A sliding door's drive needs the wheel of its worm gear, 20,000 a year. Measure z along the wheel's axis from the worm's axis.

- Worm: case-hardened and polished steel, five starts, right-hand, normal module 1.25, lead angle 15.25°, pressure angle 20°, pitch diameter 23.76, outside 26.26 mm. Centre distance 38 mm.
- Ratio 8.2 to 1; backlash 0.2 mm.
- Shaft: 20 mm, with a 6 × 6 × 20 round-ended key that stands 2.5 mm proud.
- A collar on the shaft stops the wheel at z = 17. A shim of 28 mm outside diameter holds it at z = -5.
- The chamber round the teeth is 57.4 mm across.
- Torque 6.8 N m rated, 17 N m peak, both ways, at 195 rpm. The door must also be able to drive the worm through it.
- Semi-fluid grease.

Five starts at 8.2 to 1 make 41 teeth. The flanks slide all the time on hard steel, which calls for phosphor bronze. It is turned from hollow bar, which saves drilling the bore from solid.

The rim is 55.7 mm across and leaves about 0.9 mm to the chamber. It is throated to a 10.6 mm radius round the worm, so that the flanks meet on lines instead of at points. The hob is a copy of the worm except that its teeth are 0.3 mm taller, for clearance at the wheel's roots, and 0.2 mm thicker along its axis, for the backlash. It is fed straight in, and the tooth roots follow it round.

The toothed face is only 10 mm wide. A 30 mm hub on one side brings the length to the 22 mm between shim and collar, and gives the key its full length. At 17 N m the key pushes with 1,700 N on 14 × 2.5 mm, which is 49 MPa. The keyway is broached right through, and the teeth are cut on the finished bore.

CAD program (FreeCAD, mm):

```python
"""Worm wheel. z = 0 is its underside, and a tooth stands on -Y"""

import math
import FreeCAD as App
import Part
from FreeCAD import Vector

LEAD_IN = 0.5
MODULE, STARTS, WHEEL_TEETH, LEAD_ANGLE, PRESSURE_ANGLE, BACKLASH = 1.25, 5, 41, 15.25, 20, 0.2
WORM_PITCH_D = MODULE * STARTS / math.sin(math.radians(LEAD_ANGLE))
WHEEL_PITCH_D = MODULE * WHEEL_TEETH / math.cos(math.radians(LEAD_ANGLE))
WORM_LEAD = math.pi * WORM_PITCH_D * math.tan(math.radians(LEAD_ANGLE))
FLANK_SLOPE = math.tan(math.radians(PRESSURE_ANGLE)) / math.cos(math.radians(LEAD_ANGLE))  # in the worm's axial section
WORM_D = WORM_PITCH_D + 2 * MODULE
THROAT_R, HOB_R = WORM_PITCH_D / 2 - MODULE, WORM_PITCH_D / 2 + 1.25 * MODULE  # the wheel's tips and roots, about the worm's axis
WHEEL_D, WHEEL_FACE, WHEEL_BEVEL, WHEEL_HUB_D, WHEEL_HUB_L, WHEEL_BORE = 55.7, 10, (2.7, 1.8), 30, 22, 20
WHEEL_Y = 38
KEY_B = 6
KEY_T2 = 2.8


def half_section(*corners):
    """Half a section (radius, z), to be revolved about Z."""
    points = [Vector(r, 0, z) for r, z in corners]
    return Part.Face(Part.makePolygon(points + points[:1]))


def worm_gap(radius):
    """Width along the axis of the worm's groove at a radius."""
    return WORM_LEAD / STARTS / 2 + (2 * radius - WORM_PITCH_D) * FLANK_SLOPE


def wheel_flank(z, y, side):
    """The wheel's flank is rolled out by the worm's. Gives the radius and angle that the worm's point makes, y from its axis and z beside the wheel's middle."""
    r, screw, pitch = math.hypot(y, z), WORM_LEAD / (2 * math.pi), WHEEL_PITCH_D / 2
    along = screw * math.atan2(z, y) + side * (WORM_LEAD / STARTS - worm_gap(r) + BACKLASH) / 2
    touch = (y - WHEEL_Y + pitch) / (screw * z / r**2 + side * FLANK_SLOPE * y / r)  # here its normal passes through the pitch point
    return math.hypot(touch, WHEEL_Y - y), math.degrees(math.atan2(touch, WHEEL_Y - y) - (touch - along) / pitch)


def wheel_gap(z):
    """A tooth gap on +X, in the plane z beside the wheel's middle."""
    def polar(radius, angle):
        return Vector(radius * math.cos(math.radians(angle)), radius * math.sin(math.radians(angle)), z)

    rim, tip, root = WHEEL_Y - WHEEL_D / 2 - 0.2, math.sqrt((WORM_D / 2) ** 2 - z**2), WHEEL_Y - math.sqrt(HOB_R**2 - z**2)
    left, right = [[wheel_flank(z, tip + (rim - tip) * k / 4, side) for k in range(5)] for side in (-1, 1)]
    sides = []
    for flank in (left, right):
        spline = Part.BSplineCurve()
        spline.interpolate([polar(*point) for point in flank])
        fillet = Part.BezierCurve()  # the root's fillet
        fillet.setPoles([polar(*flank[0]), polar(root, flank[0][1]), polar(root, (left[0][1] + right[0][1]) / 2)])
        sides.append((spline.toShape(), fillet.toShape()))
    top = Part.LineSegment(polar(*left[-1]), polar(*right[-1])).toShape()
    (left_flank, left_fillet), (right_flank, right_fillet) = sides
    return Part.Wire([left_fillet, right_fillet, right_flank, top, left_flank])


rim, hub, bore, middle, (drop, bevel) = WHEEL_D / 2, WHEEL_HUB_D / 2, WHEEL_BORE / 2, WHEEL_FACE / 2, WHEEL_BEVEL
gap = Part.makeLoft([wheel_gap(k * (middle + 0.1) / 2) for k in range(-2, 3)], True, False, False, 8)
gap.translate(Vector(0, 0, middle))

wheel = half_section(
    (bore + LEAD_IN, 0), (rim - drop, 0), (rim, bevel), (rim, WHEEL_FACE - bevel), (rim - drop, WHEEL_FACE),
    (hub, WHEEL_FACE), (hub, WHEEL_HUB_L - LEAD_IN), (hub - LEAD_IN, WHEEL_HUB_L),
    (bore + LEAD_IN, WHEEL_HUB_L), (bore, WHEEL_HUB_L - LEAD_IN), (bore, LEAD_IN),
).revolve(Vector(0, 0, 0), Vector(0, 0, 1), 360)
wheel = wheel.cut(Part.makeTorus(WHEEL_Y, THROAT_R, Vector(0, 0, middle)))
wheel = wheel.cut([
    gap.rotated(Vector(0, 0, 0), Vector(0, 0, 1), 180 / WHEEL_TEETH - 90 + k * 360 / WHEEL_TEETH)
    for k in range(WHEEL_TEETH)
])
wheel = wheel.cut(Part.makeBox(bore + KEY_T2, KEY_B, WHEEL_HUB_L, Vector(0, -KEY_B / 2, 0)))

result = wheel.removeSplitter()
Part.show(result)
```
